A rover's wheel carrier has an upright link bolted to each side by two M3 screws. The links hold the suspension's pivots, so they must return to the same place after a repair. M3 screws in 3.4 mm holes allow too much shift.

What is wanted is a small locating part for each screw position:

- in the carrier, a round seat 5.5 mm across and 3 mm deep, concentric with the thread;
- in the link, a recess 5.5 mm across and 1.5 mm deep, round the screw hole;
- link and carrier must still meet face to face;
- the part stays in the carrier when the link comes off;
- it may take up to 300 N across the joint when a wheel hits a kerb.

2,400 are needed a year.

The screw already occupies the middle of the joint, so the locator goes round it: a hollow dowel with a 3.4 mm bore. That needs no extra holes in a narrow link.

It is turned from 6061 bar, 3.6 mm long. The lower 2.3 mm is 5.52 mm across and is pressed into the carrier, where it stays. The upper 1.3 mm is 5.47 mm, so the link slides on with 0.03 mm of play. It ends 0.2 mm short of the recess's bottom, and below it 0.7 mm of the seat is free, so the faces close on each other and not on the dowel.

The ring has 14 mm² of section, so 300 N shears it at about 21 MPa. Chamfers of 0.2 mm lead both ends in.

The part in build123d (millimetres):

```python
"""Link dowel."""

from build123d import *

LEAD_IN = 0.3
CLEAR = {2.5: 2.9, 3: 3.4, 4: 4.5}  # clearance holes
DOWEL_D = 5.5
DOWEL_TIGHT = 0.02
DOWEL_PLAY = 0.03
DOWEL_L = 3.6
DOWEL_SUNK = 2.3


def turned(*profile):
    """A body of revolution about z, from its section as (radius, z)."""
    with BuildPart() as part:
        with BuildSketch(Plane.XZ):
            Polygon(*profile, align=None)
        revolve(axis=Axis.Z)
    return part.part


def solid_of(outside):
    return turned((0, outside[0][1]), *outside, (0, outside[-1][1]))


def plain(diameter, z0, z1, edge=LEAD_IN):
    """The side of a cylinder with chamfered ends; a negative edge gives a bore's."""
    r = diameter / 2
    return [(r - edge, z0), (r, z0 + abs(edge)), (r, z1 - abs(edge)), (r - edge, z1)]


DOWEL_FREE = DOWEL_D - DOWEL_PLAY
DOWEL_PRESSED = DOWEL_D + DOWEL_TIGHT
DOWEL_OUTSIDE = [*plain(DOWEL_PRESSED, -DOWEL_SUNK, 0, 0.2)[:3], *plain(DOWEL_FREE, -0.2, DOWEL_L - DOWEL_SUNK, 0.2)[1:]]

with BuildPart() as dowel_sleeve:
    add(solid_of(DOWEL_OUTSIDE))
    Hole(CLEAR[3] / 2)

result = dowel_sleeve.part
```
